An overhead switch is worked from the floor by a stick with an 18 mm hook. This part turns the switch's shaft. Datum: the shaft's axis and the box wall's outer face.

- The shaft ends in a 12.9 mm square with corners on a 15.85 mm circle, its sides along and across the arm. Its shoulder is 6.8 mm off the wall.
- The shaft needs up to 10.7 N m before friction. Opening starts at 10.5 N m with the arm 48° above horizontal. Aim for 150 N or less; the arm must stand 150 N.
- The stick pulls on a plastic eye with a 25.9 mm sleeve and 35 mm rim. The rim stands 1.5 mm toward the box, whose door is 3.3 mm proud of the wall.
- At OFF a fixed tab lies 25 mm below the arm's centreline, 6 to 32 mm out, with a 9.5 mm padlock hole 19 mm out and 23.8 mm off the wall. At ON another stops the arm 19 mm above its centreline.
- Room: 139 mm from the axis, 73 mm off the wall.
- 6,000 a year.

Leverage comes first. With the eye 118 mm from the shaft, a pull square to the arm is 10.7 / 0.118 = 91 N before friction. A pull straight down at the start of opening needs 10.5 / (0.118 x cos 48°) = 133 N, which leaves 17 N of the aim for friction. With the eye at 101 mm it would need 155 N, 5 N over the aim before friction.

The arm is 3 mm S355 plate, 38 mm wide so that its upper edge meets the ON stop, pierced and blanked, bent on the brake and painted, with the square hole masked: it has only 0.05 mm of play a side on the shaft, which a coat of paint would fill. Its rounded end reaches 137 mm, within the room of 139 mm.

A flat arm would leave 2 mm between the eye's rim and the door, too little for the hook. The arm therefore cranks outward by 28 mm, which makes the gap 30 mm. The crank's leg is twisted by 150 N x 74.5 mm = 11.2 N m: 3 x 11,175 / (38 x 3²) = 98 MPa, well within S355.

An ear folded from the lower edge lands flat on the fixed tab at OFF. Its 9.5 mm hole then meets the tab's, so a padlock ties the two together.

The shaft's hole is a 13 mm square with rounded corners, and the eye's hole is 26 mm.

The model, in build123d:

```python
"""Handle. The origin is on the shaft's axis, midway through the root's thickness, 8.3 mm off the box wall; x runs along the arm, -z is outward."""

from math import atan2, degrees
from build123d import *

HANDLE_L = 118
HANDLE_W = 38
HANDLE_JOG = 45
HANDLE_CRANK = 28
EYE_HOLE = 26
EAR, EAR_H, PADLOCK, PADLOCK_H = (6, 32), 25, 9.5, 15.5
PLATE_T = 3
PLATE_R = 3
SHAFT = 16
FLATS = 13


def bearing(a, b):
    return degrees(atan2((b - a).Y, (b - a).X))


def bent(points, t, r):
    """Section of a strip whose middle runs through the points, bent to the inner radius r."""
    with BuildSketch() as section:
        with BuildLine():
            FilletPolyline(*points, radius=r + t / 2)
        trace(line_width=t)
    return section.sketch


def flange(a, b, t, r, leg):
    """A flange on the edge a-b of a sheet that lies to its left, about z = 0."""
    a, b = Vector(a), Vector(b)
    plane = Plane(b, x_dir=(b - a).cross(Vector(0, 0, 1)), z_dir=a - b)
    return extrude(plane * bent([(-1, 0), (r + t / 2, 0), (r + t / 2, leg)], t, r), (b - a).length, dir=plane.z_dir)


def link(a, b, width):
    a, b = Vector(a), Vector(b)
    with BuildSketch() as sketch, Locations((a + b) / 2):
        SlotCenterToCenter((b - a).length, width, rotation=bearing(a, b))
    return sketch.sketch


def square_drive():
    with BuildSketch() as sketch:
        Circle(SHAFT / 2)
        Rectangle(FLATS, FLATS, mode=Mode.INTERSECT)
    return sketch.sketch


edge, jog = HANDLE_W / 2, HANDLE_JOG - PLATE_T / 2
with BuildPart() as handle:
    extrude(Plane.XZ * bent([(-edge, 0), (jog, 0), (jog, -HANDLE_CRANK), (HANDLE_L + edge, -HANDLE_CRANK)], PLATE_T, PLATE_R), edge, both=True)
    extrude(link((0, 0), (HANDLE_L, 0), HANDLE_W), 2 * HANDLE_CRANK, both=True, mode=Mode.INTERSECT)
    add(flange((EAR[0], -edge), (EAR[1], -edge), PLATE_T, PLATE_R, -EAR_H))  # padlock ear
    with BuildSketch():
        add(square_drive())
        with Locations((HANDLE_L, 0)):
            Circle(EYE_HOLE / 2)
    extrude(amount=2 * HANDLE_CRANK, both=True, mode=Mode.SUBTRACT)
    with BuildSketch(Plane.XZ), Locations((sum(EAR) / 2, -PADLOCK_H)):
        Circle(PADLOCK / 2)
    extrude(amount=HANDLE_W, mode=Mode.SUBTRACT)

result = handle.part
```
